The side walls of a turning grill basket need horizontal bars that double as the steps on which its lid is set, ten to a basket and 500,000 a year. Each bar is welded, with 0.3 mm of sink, to the inside of four 2 mm stainless posts at x = ±52.5 and ±95.5 mm from the basket's middle, and the end walls begin at x = ±103.4 mm. The bars lie 7.5 mm apart, middle to middle, and between two of them a 1.6 mm latch wire must be able to rise 3.4 mm, while the lid loads a bar with 2.5 N at x = ±38 mm in hot fat at 230 °C.

The latch wire needs 1.6 + 3.4 = 5.0 mm between two bars. Wire of 2 mm leaves 5.5 mm; 2.5 mm wire would leave exactly 5.0 mm and no play. So the gap sets the diameter.

Strength follows easily. The load acts 14.5 mm from a middle post, so the moment is at most 36 N·mm, or 46 MPa. The material is 304 stainless, which matches the posts for welding and needs no coating.

At half a million a year the bar should be as plain as possible: straightened from coil and cut to 193 mm, with no bends. Its ends lie 1 mm past the middles of the outer posts, level with the posts' outer sides, and stay about 7 mm short of the end walls. A 0.3 mm chamfer takes off the sharp edge that a hand or dishcloth would find.

CAD program (OpenSCAD, mm):

```openscad
// Side rail.

$fn = 96;

WIRE_D = 2;
OVERHANG = 1;  // of the bar's end past the middle of its last weld
END_CHAMFER = 0.3;
END_POST_X = 95.5;

module side_rail() {
    r = WIRE_D / 2;
    half_length = END_POST_X + OVERHANG;

    rotate([0, 90, 0])
        rotate_extrude()
            polygon([
                [0, -half_length],
                [r - END_CHAMFER, -half_length],
                [r, -half_length + END_CHAMFER],
                [r, half_length - END_CHAMFER],
                [r - END_CHAMFER, half_length],
                [0, half_length]
            ]);
}

side_rail();
```
